Two brush rollers lie end to end across the front of a pool robot. Their inner ends need a common bearing, carried by the chassis behind them.

Datum: the rollers' axis in the robot's middle plane; x to the rear, z up, in mm.
- Roller end faces stand 2.4 to each side. Each has a bore 12.3 wide at its mouth, 23 deep, narrowing by 0.6° a side.
- Blades sweep radius 42.5, from 5 outward on each side.
- The chassis has a front wall, curved at radius 44.5 round the axis above the axis' level and nearly upright below it, and a flat underside at z = -24 behind it. Pilot holes for two 3.5 screws open there at x = 55, 7 to each side.
- The pool floor is at z = -42.
- Each roller turns at 56 rpm and presses with 35 N when jammed, up or down.
- Sandy pool water, no grease.
- One a robot, 20,000 yearly.

The support has to reach 55 mm forward through a slot 4.8 mm wide between the rollers, and its pins are bearings. Acetal is stiff, slides wet and moulds in one piece, parted in its middle plane. The foot's two screw holes lie across the mould's pull, so they need a side core.

The plate is 3.4 mm thick, which leaves 0.7 mm to each roller. The pins are 12 mm at the root and taper with the bores, so the play stays near 0.3 mm. They are hollow, to keep the wall even.

The foot, 39 x 26 mm, begins at x = 37 and passes the blades by about 1.6 mm. Behind the rollers the plate stands about 0.5 mm off the chassis' front wall, which backs it once the brush is pushed up far enough to close that gap.

Pushed down, only the foot helps, so a keel runs on beneath it, down to 9 mm under the chassis. Two rollers give 70 N x 55 mm = 3.9 N m. On the 64 mm³ section modulus of foot and keel together that is about 60 N/mm², close to acetal's limit: acceptable only for a brief jam, and to be tested.

The model, in FreeCAD:

```python
"""Brush support. The divider between the brush halves, whose keel runs on under its foot; origin on the brush's axis, y up."""

import math
import FreeCAD as App
import Part
from FreeCAD import Vector

SIDES = (-1, 1)  # right, left: z points to the robot's left
DRAFT = 0.6  # degrees, on hidden walls
BRUSH_AT = (-174, 42)
BRUSH_R = 42.5
PLUG_D = 58
STUB_D = 12
STUB_LONG = 22
SUPPORT_T, SUPPORT_SCREW, SUPPORT_FOOT, KEEL = 4, (-119, 7), (39, 26), 9
FLOOR_Z = 18
SCREW = {2.9: (2.3, 3.2, 6.2), 3.5: (2.7, 3.9, 7.4), 4.2: (3.3, 4.6, 8.6), 4.8: (3.8, 5.2, 9.8)}


def slope(degrees):
    return math.tan(math.radians(degrees))


def outline(points, z, grow=0):
    """A wire at z through counterclockwise corners (u, v) or (u, v, radius), grown all round."""
    corners = [Vector(p[0], p[1], z) for p in points]
    ends, arcs = [], []
    for i, p in enumerate(points):
        before = (corners[i] - corners[i - 1]).normalize()
        after = (corners[(i + 1) % len(corners)] - corners[i]).normalize()
        out = Vector(before.y + after.y, -before.x - after.x, 0)
        corner = corners[i] + out * (grow / (1 + before.dot(after)))
        if len(p) > 2:
            r, half = p[2] + grow, before.getAngle(after) / 2
            start = corner - before * (r * math.tan(half))
            stop = corner + after * (r * math.tan(half))
            middle = corner + (after - before).normalize() * (r / math.cos(half) - r)
            arcs.append(Part.Arc(start, middle, stop).toShape())
            ends.append((start, stop))
        else:
            arcs.append(None)
            ends.append((corner, corner))
    edges = []
    for i, arc in enumerate(arcs):
        if arc:
            edges.append(arc)
        edges.append(Part.LineSegment(ends[i][1], ends[(i + 1) % len(ends)][0]).toShape())
    return Part.Wire(edges)


def drawn(points, high, draft):
    """The outline at z = 0, drawn to high both ways, narrowing by draft."""
    grow = -high * slope(draft)
    return Part.makeLoft([outline(points, -high, grow), outline(points, 0), outline(points, high, grow)], True, True)


def peg(d, z0, z1, draft):
    """A round boss or hole along z, from z0, where it is d across, to z1, toward which it widens by draft."""
    high = abs(z1 - z0)
    return Part.makeCone(d / 2, d / 2 + high * slope(draft), high, Vector(0, 0, z0), Vector(0, 0, z1 - z0))


x, floor = SUPPORT_SCREW[0] - BRUSH_AT[0], FLOOR_Z - BRUSH_AT[1]
long, wide = SUPPORT_FOOT
end = x + 21

# the divider: a disc and the keel, whose first corner lies within the disc
half = SUPPORT_T / 2 - 0.3
disc_r = PLUG_D / 2 - 3
rim_r = disc_r - half * slope(1)
keel = drawn([(-5, floor - 0.25), (20, floor - KEEL), (x + 6, floor - KEEL), (end - 0.5, floor - 3.5), (end - 0.5, floor - 0.2),
              (BRUSH_R + 1.9, floor - 0.2), (BRUSH_R + 1.6, floor + 18, 4), (0, 18)], half, 1)
foot = drawn([(end - long, floor - 3), (end, floor - 3), (end, floor), (end - long, floor)], wide / 2, 0.5)
solids = [
    Part.makeCone(rim_r, disc_r, half, Vector(0, 0, -half)),
    Part.makeCone(disc_r, rim_r, half),
    foot,
]
holes = []
for way in SIDES:
    solids.append(peg(STUB_D, way, way * (STUB_LONG + 1), -DRAFT))
    holes.append(Part.makeCylinder(SCREW[3.5][1] / 2, 5, Vector(x, floor + 1, way * SUPPORT_SCREW[1]), Vector(0, -1, 0)))
    holes.append(peg(STUB_D - 5.4, 0, way * (STUB_LONG + 1), DRAFT))

support = keel.multiFuse(solids).removeSplitter()
for hole in holes:
    support = support.cut(hole)

result = support.removeSplitter()
Part.show(result)
```
